Cover for the outer end of a drive wheel hub. It keeps the grease of two tapered roller bearings in and floor water out, and turns with the wheel at 31 rpm.

From the hub's outer face, outwards positive:
- The hub has a 110 mm bearing bore, free for 14 mm inwards, and six M8 threads on a 130 mm circle.
- The fixed axle ends at +7, and its lock nut, 75 across, at +2. Neither may touch the cover.
- Nothing may stand out beyond +30, since a caster swings past.

It carries no load but knocks from loose debris. The bearings are adjusted at the nut, so it comes off for service and is bedded in sealant. Four a cart, 120 a year.

Everything here is round, so the cap is turned from C45, from both sides, and then drilled.

A spigot of 109.9 mm, 4 mm deep, centres it in the bearing bore without reaching the bearing. The flange is 150 across and 8 thick, with six 9 mm holes, and gives the sealant a flat ring outside the bore.

The middle must stand clear of a fixed axle while it turns. Inside, it is hollowed to 86 mm diameter and 11 mm above the hub's face. That leaves 5.5 mm round the nut and 4 mm over the axle's end. The crown above is 6 mm thick, enough for knocks, and ends at +17, well inside the limit. Its outer edge has a 2 mm chamfer. Paint protects the outside.

CAD program (FreeCAD, mm):

```python
"""Hub cap."""

import math
import FreeCAD as App
import Part
from FreeCAD import Vector

RUN = 0.1
CLEAR = {3: 3.4, 4: 4.5, 5: 5.5, 6: 6.6, 8: 9, 10: 11, 12: 13.5, 16: 17.5, 20: 22}
HUB_BEARING = (60, 110, 23.75, 19)
CUP_R = HUB_BEARING[1] / 2
CAP_CIRCLE, CAP_T, HUB_SCREWS = 130, 8, 6
CAP_PROFILE = [(43, -4, 0.5), (CUP_R - RUN / 2, -4, 0.5), (CUP_R - RUN / 2, 0), (75, 0), (75, CAP_T, 1), (50, CAP_T), (50, 17, 2), (0, 17), (0, 11), (43, 11)]


def polar(r, degrees):
    return r * math.cos(math.radians(degrees)), r * math.sin(math.radians(degrees))


def circle_of(count, d, start=0):
    return [polar(d / 2, start + 360 * k / count) for k in range(count)]


def chamfered(profile):
    """The corners of a half section (radius, height), each with the chamfer that a third number gives it."""
    out = []
    for before, here, after in zip(profile[-1:] + profile[:-1], profile, profile[1:] + profile[:1]):
        if len(here) == 2:
            out.append(here)
        else:
            out += [tuple(a + (b - a) * here[2] / math.dist(here[:2], other[:2]) for a, b in zip(here[:2], other[:2])) for other in (before, after)]
    return out


def half_section(profile):
    points = [Vector(r, 0, z) for r, z in chamfered(profile)]
    return Part.Face(Part.makePolygon(points + points[:1]))


def holes(d, places, bottom, top):
    return [Part.makeCylinder(d / 2, top - bottom, Vector(x, y, bottom)) for x, y in places]


cap = half_section(CAP_PROFILE).revolve(Vector(0, 0, 0), Vector(0, 0, 1), 360)
result = cap.cut(holes(CLEAR[8], circle_of(HUB_SCREWS, CAP_CIRCLE), -1, CAP_T + 1))
Part.show(result)
```
